Fifteen keys of a robotic mower have to be pressed through a cover without letting water reach the circuit board below. Origin: middle of the key field's front edge, on the cover's underside; y to the rear.

- Cover: 3 mm thick. A fence 3 mm deep surrounds the field: 87.5 mm wide inside up to y 16.5, narrowing to 53.5 at y 20.5, ending at y 65.5.
- Openings: 12.8 x 7.8 at x 0 and ±17, and 10.8 x 10.8 at x ±36, all at y 7.5; 11.8 x 7.8 at x 0 and ±16 for y 21.5, 33.5 and 45.5; one more at x 0, y 57.5.
- Board: its top lies 8.4 mm under the cover and is screwed up toward it. The key switches' tops are 4.8 mm under the cover.
- Keys must be easy to feel with wet fingers.
- Splash water, sun, frost. 30,000 a year.

Separate hard keys would need fifteen seals. One silicone mat does keys and seal together, stays soft in frost and is pressed in a simple two-part mould.

The mat is up to 0.5 mm wider than the fence, which squeezes it. Its rim stands on the board, and a bead 0.8 mm high runs round its top. Rim and bead together are 9.2 mm high in a space of 8.4, so screwing up the board squeezes the bead against the cover all round the keys. Water that comes through an opening stays on top of the mat.

Inside the rim the mat is 1.2 mm thick, thin enough to give under a finger. Each key passes its opening with about 0.4 mm of air on each side and is drawn 2.7 mm above the cover, with a rounded top edge. Under each key a 5.8 mm plunger is drawn 1 mm above its switch, of which about 0.3 mm is left as play once the board is screwed up. Without that play a tolerance could hold a switch down for good.

Both sizes allow for the squeeze, which lowers the keys. Rim and bead share the squeeze of 0.8 mm by height over width: 8.4 / 1.8 = 4.7 for the rim, 0.8 / 1.2 = 0.7 for the bead. So the rim gives about 0.7 mm and the bead only 0.1, and the keys sink 0.7 mm with the rim. Plungers drawn only 0.2 mm above their switches would then press about 0.5 mm into them and could hold down those near the rim, and keys drawn 2 mm above the cover would stand only 1.3 mm above it. From 1 mm the sinking leaves about 0.3 mm of play, and from 2.7 mm it leaves keys that stand 2 mm above the cover.

The part in CadQuery (millimetres):

```python
"""Keypad. The brief's origin lies at (0, 110.5, 222) here."""

import math
import cadquery as cq

DRAFT = 1.0
BOSS_DRAFT = 0.6


def slope(angle):
    return math.tan(math.radians(angle))


def both(points):
    """Places on both sides of the centre line."""
    return [(side * x, *rest) for x, *rest in points for side in ((1, -1) if x else (1,))]


def rounded(points, radius):
    wire = cq.Wire.makePolygon([cq.Vector(x, y, 0) for x, y in points], close=True)
    return wire.fillet2D(radius, wire.Vertices())


def plan(half, radius):
    """A symmetric outline from its corners on one side, front to back."""
    return rounded([*half, *[(-x, y) for x, y in reversed(half)]], radius)


def pad(x, y, width, length, radius):
    w, h = width / 2, length / 2
    return rounded([(x - w, y - h), (x + w, y - h), (x + w, y + h), (x - w, y + h)], radius)


def drafted(outline, root, tip, grow=0.0, draft=DRAFT):
    """An outline, grown at height root, that narrows toward height tip."""
    levels = [(root, grow), (tip, grow - abs(tip - root) * slope(draft))]
    wires = [
        (outline.offset2D(g, "intersection")[0] if g else outline).moved(cq.Location(cq.Vector(0, 0, z)))
        for z, g in levels
    ]
    return cq.Workplane(obj=cq.Solid.makeLoft(wires, True))


def boss(x, y, diameter, root, tip, draft=BOSS_DRAFT):
    """A boss with that diameter at its free end."""
    length = abs(tip - root)
    return cq.Workplane(
        obj=cq.Solid.makeCone(
            diameter / 2 + length * slope(draft),
            diameter / 2,
            length,
            cq.Vector(x, y, root),
            cq.Vector(0, 0, math.copysign(1, tip - root)),
        )
    )


BOARD_THICK = 1.6
PANEL_AT = (0, 122, 212)
CONSOLE_Z = 225
COVER_WALL = 3
KEYS = both([(0, 118, 12, 7), (17, 118, 12, 7), (36, 118, 10, 10), *[(x, y, 11, 7) for x in (0, 16) for y in (132, 144, 156)], (0, 168, 11, 7)])  # x, y, width, length
KEYPAD, KEYPAD_BEAD = [(44, 110.5), (44, 127), (27, 131), (27, 176)], 0.8
KEY_Z, KEY_GAP = 217.2, 0.3  # top of the key switches, and the play over them once the rim is squeezed
RIM_SINK = 0.7  # how far the keys sink with the rim when the board is screwed up


def keypad_outline():
    return plan(KEYPAD, 3)


under, outline = CONSOLE_Z - COVER_WALL, keypad_outline()
mat = drafted(outline, under, PANEL_AT[2] + BOARD_THICK)
mat = mat.cut(drafted(outline, PANEL_AT[2], under - 1.2, -1.8))

# the board presses this bead against the cover, all round the keys
bead = drafted(outline, under, under + KEYPAD_BEAD, -0.2, 20).cut(
    drafted(outline, under, under + KEYPAD_BEAD, -1.7, -20)
)
mat = mat.union(bead)

for x, y, w, h in KEYS:
    mat = mat.union(drafted(pad(x, y, w, h, h / 2 - 0.4), under - 0.5, CONSOLE_Z + 2 + RIM_SINK, draft=2))
mat = mat.faces(">Z").edges().fillet(0.8)

for x, y, *_ in KEYS:
    mat = mat.union(boss(x, y, 5.8, under - 1, KEY_Z + KEY_GAP + RIM_SINK))

result = mat
```
